A Schuko socket needs a rigid core that places its metal parts. The datum is the centre of the recess floor's front face.

- Plug pins, 4.8 mm thick, enter 9.5 mm either side of the centre and reach 19 mm behind.
- Round each pin sits a sprung contact, 7.6 mm wide, whose jaws stay within 5.4 mm of the pin's axis. Its flat base lies 26.4 to 27 mm behind, with ends to hold against pull. From the end nearer the centre a tail, 3.6 x 0.6 mm, rises to the rear, 5.9 mm from the pin's axis.
- An earth strip, 34.6 x 5 x 0.7 mm with 0.5 mm rivet heads, crosses the other axis below the floor's front face. Its rivets, 20 mm apart, pass through spacers 4.4 mm across and 1.5 mm long. They hold an earth tag behind the floor, 27 x 4.8 x 0.7 mm, whose 2.6 mm waist passes between the contacts' pockets.
- The strip's clips must stop after 1.2 mm outward. Free, their backs are 16.3 mm off axis, 13.2 mm in front.
- Guides stand 33 mm apart with 5.5 mm slots; pointed Europlugs must pass.
- Soft plastic is later injected round it at 20 MPa.
- Before that a cap shuts the contacts' pockets. Its two plugs, 13.28 mm across, are pressed 3 mm in, and its lids bear 30 mm behind.
- 100,000 a year.

Injection pressure decides the shape. The contacts need hollow pockets, and a round wall carries 20 MPa as hoop compression: 20 x 7.55 / 1.8 = 84 MPa at the pocket's rear end. PBT-GF30 V0 bears that, insulates and resists flame. Behind the pocket the cap's seat thins the wall to 0.92 mm, which alone would see 20 x 7.52 / 0.92 = 163 MPa, too much for it. The cap must therefore be pressed in before the soft plastic is injected, to back this rim. A two-plate mould makes it, with all pockets and ribs open along the pull.

Each pocket is 11 mm across with flats 7.9 mm apart. The flats end in ledges that catch the contact's base when a pin is pulled.

The floor is 3.2 mm thick. A groove 1.7 mm deep sinks the earth strip and leaves its rivet heads 0.5 mm under the surface. The remaining 1.5 mm equals the spacers' length, so the rivets clamp metal and not plastic.

A post behind each clip, 13.2 mm high, limits its travel. Draft puts the post's tip 17.64 mm off axis, so the clip's back stops there after 1.3 mm, and its nose, nearer the root, after 1.2 mm. The guide slots have 1.3 mm bevels for a Europlug's pointed ends. Ribs behind the floor take up room that would otherwise be thick soft plastic.

CAD program (CadQuery, mm):

```python
"""Socket insert.

Origin in the middle of the socket's mouth, 17.5 in front of the recess floor's front face; z to the rear, pins along y.
"""

from math import radians, sqrt, tan
import cadquery as cq

DRAFT = 0.6  # degrees
RECESS_D, RECESS_DEPTH = 38.4, 17.5  # the recess that takes the plug; the guide slots reach its wall
PIN_PITCH, PIN_HOLE_D = 19, 5.5
GUIDE_GAP, GUIDE_SLOT, GUIDE_W, GUIDE_Z = 33, 5.5, 21, 2
GUIDE_BEVEL = 1.3  # lets a Europlug's pointed ends pass
BULGE_SPAN = 51
NECK_R, NECK_Z, NECK_END, NECK_TAPER = 21, 28, 53, 1.5
FLAT_X, FLAT_Z = 13, 37
TAIL_Z = 63.5
INSERT_R, FLOOR_T, LUG = 20.5, 3.2, (45.4, 8)
FLOOR_BACK = RECESS_DEPTH + FLOOR_T
GROOVE_L, GROOVE_W, GROOVE_DEPTH = 35, 5.4, 1.7  # sinks the whole wide part of the earth strip under the floor's front face
POST, POST_Z = (3.5, 2.7), 4.3  # stops a clip 1.2 out, short of its yield
POCKET_R, POCKET_W, POCKET_END, TUBE_R = 5.5, 7.9, 44.5, 7.8  # round, to bear 20 MPa of melt
SEAT_R = 6.6
SEAT_DEPTH = 3
RIM_Z = POCKET_END + SEAT_DEPTH
RIB_T, RIB_PITCH, RIB_GAP, SKIN = 1.8, 7.6, 6.4, 2.7  # ribs core out the soft plastic, under a skin of it
RIVET_PITCH = 20
SPACER_D = 4.4
SPRING_T = 0.6
TAIL_Y = 5.9
TAIL_PLAY = 0.05
PINS = [(0, PIN_PITCH / 2), (0, -PIN_PITCH / 2)]
RIVETS = [(side * RIVET_PITCH / 2, 0) for side in (1, -1)]


def slope(length, angle=DRAFT):
    return length * tan(radians(angle))


def level(z):
    return cq.Workplane("XY", origin=(0, 0, z))


def insert_front():
    """Floor, the two slotted guides, and a post behind each clip."""
    height = RECESS_DEPTH - GUIDE_Z
    flare = slope(height)
    point = GUIDE_GAP / 2 + GUIDE_BEVEL + GUIDE_SLOT / 2

    # the gap and the slots are widest at the guides' tips
    gap = level(GUIDE_Z).rect(3 * INSERT_R, GUIDE_GAP + 2 * flare).extrude(height, taper=DRAFT)
    slots = (
        level(GUIDE_Z).rect(GUIDE_SLOT + 2 * flare, 2 * INSERT_R).extrude(height, taper=DRAFT)
        .union(level(GUIDE_Z).polygon(4, 2 * (point + sqrt(2) * flare)).extrude(height, taper=DRAFT))
        .intersect(level(GUIDE_Z).circle(RECESS_D / 2 + flare).extrude(height, taper=DRAFT))
    )
    guides = (
        level(RECESS_DEPTH).circle(INSERT_R).extrude(-height, taper=DRAFT)
        .intersect(level(RECESS_DEPTH).rect(GUIDE_W, 3 * INSERT_R).extrude(-height, taper=DRAFT))
        .cut(gap)
        .cut(slots)
    )

    post_x = (GROOVE_L + POST[0]) / 2
    posts = (
        level(RECESS_DEPTH)
        .pushPoints([(post_x, 0), (-post_x, 0)])
        .rect(*POST)
        .extrude(POST_Z - RECESS_DEPTH, taper=DRAFT)
    )
    lugs = level(RECESS_DEPTH).rect(*LUG).extrude(FLOOR_T).edges("|Z").fillet(1)
    return level(RECESS_DEPTH).circle(INSERT_R).extrude(FLOOR_T).union(lugs).union(guides).union(posts)


def frame_back():
    """Outside of the insert behind the floor: a tube round each contact, and four rows of ribs."""
    r, x = NECK_R - SKIN, FLAT_X - SKIN
    height = RIM_Z - FLOOR_BACK

    outer_ribs = (
        level(FLOOR_BACK)
        .rarray(1, 3 * RIB_PITCH, 1, 2)
        .rect(2 * INSERT_R, RIB_T)
        .extrude(height, taper=DRAFT)
    )
    inner_ribs = (
        level(FLOOR_BACK)
        .rarray(INSERT_R + RIB_GAP / 2, RIB_PITCH, 2, 2)
        .rect(INSERT_R - RIB_GAP / 2, RIB_T)
        .extrude(height, taper=DRAFT)
    )
    neck = (
        cq.Workplane("XZ")
        .polyline([
            (0, FLOOR_BACK),
            (r, FLOOR_BACK),
            (r - slope(NECK_END - NECK_Z, NECK_TAPER), NECK_END - SKIN),
            (0, NECK_END - SKIN),
        ])
        .close()
        .revolve(360, (0, 0, 0), (0, 1, 0))
    )

    # what a flat on the outside of the soft plastic takes off the ribs
    start, knee, end = (r + 0.5, NECK_Z - SKIN), (x, FLAT_Z - SKIN / 2), (x - 0.5, TAIL_Z)
    flat = (
        cq.Workplane("XZ", origin=(0, BULGE_SPAN, 0))
        .polyline([start, (BULGE_SPAN, start[1]), (BULGE_SPAN, end[1]), end, knee])
        .close()
        .extrude(2 * BULGE_SPAN)
        .edges(cq.selectors.NearestToPointSelector((knee[0], 0, knee[1])))
        .fillet(9)
    )

    tubes = level(FLOOR_BACK).pushPoints(PINS).circle(TUBE_R).extrude(height, taper=DRAFT)
    return (
        outer_ribs.union(inner_ribs)
        .intersect(neck)
        .cut(flat)
        .cut(flat.mirror("YZ"))
        .union(tubes)
    )


def contact_pockets():
    """Contact pockets; their flats end in ledges for the ends of the contact's base."""
    depth = POCKET_END - FLOOR_BACK
    flare = slope(depth)
    flats = (
        level(POCKET_END)
        .pushPoints(PINS)
        .rect(2 * TUBE_R, POCKET_W + 2 * flare)
        .extrude(-depth, taper=DRAFT)
    )
    return (
        level(POCKET_END)
        .pushPoints(PINS)
        .circle(POCKET_R + flare)
        .extrude(-depth, taper=DRAFT)
        .intersect(flats)
    )


def cap_seats():
    """Seats for the cap, flat where the contact's tail rises."""
    depth = SEAT_DEPTH + SPRING_T
    between = PIN_PITCH - 2 * (TAIL_Y + SPRING_T / 2 + TAIL_PLAY)
    return (
        level(RIM_Z).pushPoints(PINS).circle(SEAT_R).extrude(-depth)
        .cut(level(RIM_Z).rect(4 * SEAT_R, between).extrude(-depth))
    )


def make_socket_insert():
    groove = level(RECESS_DEPTH).rect(GROOVE_L, GROOVE_W).extrude(GROOVE_DEPTH)
    pin_holes = level(RECESS_DEPTH).pushPoints(PINS).circle(PIN_HOLE_D / 2).extrude(FLOOR_T)
    rivet_holes = level(RECESS_DEPTH).pushPoints(RIVETS).circle(SPACER_D / 2 + 0.05).extrude(FLOOR_T)
    return (
        frame_back()
        .union(insert_front())
        .cut(contact_pockets())
        .cut(cap_seats())
        .cut(groove)
        .cut(pin_holes)
        .cut(rivet_holes)
    )


result = make_socket_insert()
```
